Forming the right wall of a sliding filings tray, this piece links its front to its back and to a ball slide, and a steel pan hangs on its upper edge at 65 mm by a 9 mm lip that fingers must get under to lift it out. From its lower front inner corner, the front butts against its end with 8 x 40 mm dowels 9 mm outward, at heights 11 and 51 mm; a 4 mm bottom board enters 4.5 mm from 22 mm up; the back, 18 mm thick, enters 8 mm, its front face 410 mm to the rear; and the slide, 9.5 mm thick in a gap of 27.5 mm to the leg, has 3.9 x 16 mm screws through a 1.2 mm wall at height 15 mm, 37, 165 and 325 mm back. Forearms put up to 100 N on the front, 95 mm ahead of the joint; 300 are made yearly.

The slide leaves 18 mm for the side, which suits beech: enough for the dowels, and for screws that bite 15 mm without coming through. It is sawn, routed on the inner face, drilled in a jig and wax-oiled.

Resting forearms try to tip the front off. The moment is 100 x 95 = 9,500 N·mm, and over dowels 40 mm apart that is about 240 N on each, taken by 20 mm of glued length.

The back sits in a housing 8 mm deep, under half the thickness. The side runs on 17 mm behind it, to a length of 445 mm, so the housing's rear wall doesn't split off. The bottom's groove is 4.2 mm high and 5 mm deep.

For the fingers, a notch 90 mm long and 20 mm deep is cut through the upper edge, towards the front, where the pan is raised first. Its corners are rounded 10 mm.

CAD program (CadQuery, mm):

```python
"""Tray side right."""

import cadquery as cq

LEG = 55
RAIL_L = 450
FRAME_Y = 15
LEG_Y = (RAIL_L + LEG) / 2
FRONT_Y = FRAME_Y - LEG_Y - LEG / 2
MIDDLE_Z = 650
FIT = 0.2
DOWEL_D = 8
DOWEL_DEPTH = 21
SLIDE_SCREW = (3.9, 16)
PILOT = {2.2: 1.6, 3: 2.1, 3.5: 2.5, 3.9: 2.8, 4: 2.8, 4.5: 3.2}
BOARD, HOUSING, BOTTOM_T, BOTTOM_GROOVE = 18, 8, 4, 5  # drawer and tray
TRAY_Z = 635
TRAY_ROOM, TRAY_SIDE_L, TRAY_SIDE_H, TRAY_FLOOR, TRAY_DOWELS = 410, 445, 65, 22, (11, 51)
GRIP_Y, GRIP_L, GRIP_H, GRIP_R = 110, 90, 20, 10  # finger notches under the pan's side lips
SLIDE_WALL = 1.2
SLIDE_Y = FRONT_Y + 2
INNER_SCREWS = (35, 163, 323)


def holes(plane, points, d, depth):
    return plane.pushPoints(points).circle(d / 2).extrude(-depth)


def pilot_holes(plane, points, screw, through):
    """Pilots for wood screws that have passed through so much already."""
    d, length = screw
    return holes(plane, points, PILOT[d], length - through + 1)


def box_side(start, length, height, room, floor):
    """Right side of drawer or tray: its inner face on x = 0, the front's inner face on y = 0."""
    board = cq.Workplane("XY").box(BOARD, length, height, centered=False).translate((0, start, 0))
    groove = (
        cq.Workplane("XY")
        .box(BOTTOM_GROOVE, length, BOTTOM_T + FIT, centered=False)
        .translate((0, start, floor))
    )
    housing = (
        cq.Workplane("XY")
        .box(HOUSING, BOARD + FIT, height, centered=False)
        .translate((0, room - FIT, 0))
    )
    return board.cut(groove).cut(housing)


def finger_notch():
    return (
        cq.Workplane("XY")
        .box(BOARD, GRIP_L, 2 * GRIP_H, centered=(False, True, True))
        .edges("|X")
        .fillet(GRIP_R)
        .translate((0, GRIP_Y, TRAY_SIDE_H))
    )


front_end = cq.Workplane("XZ")
outer_face = cq.Workplane("YZ", origin=(BOARD, 0, 0))
dowels = [(BOARD / 2, z) for z in TRAY_DOWELS]
screws = [(SLIDE_Y - FRONT_Y + y, MIDDLE_Z - TRAY_Z) for y in INNER_SCREWS]

result = (
    box_side(0, TRAY_SIDE_L, TRAY_SIDE_H, TRAY_ROOM, TRAY_FLOOR)
    .cut(finger_notch())
    .cut(holes(front_end, dowels, DOWEL_D, DOWEL_DEPTH))
    .cut(pilot_holes(outer_face, screws, SLIDE_SCREW, SLIDE_WALL))
)
```
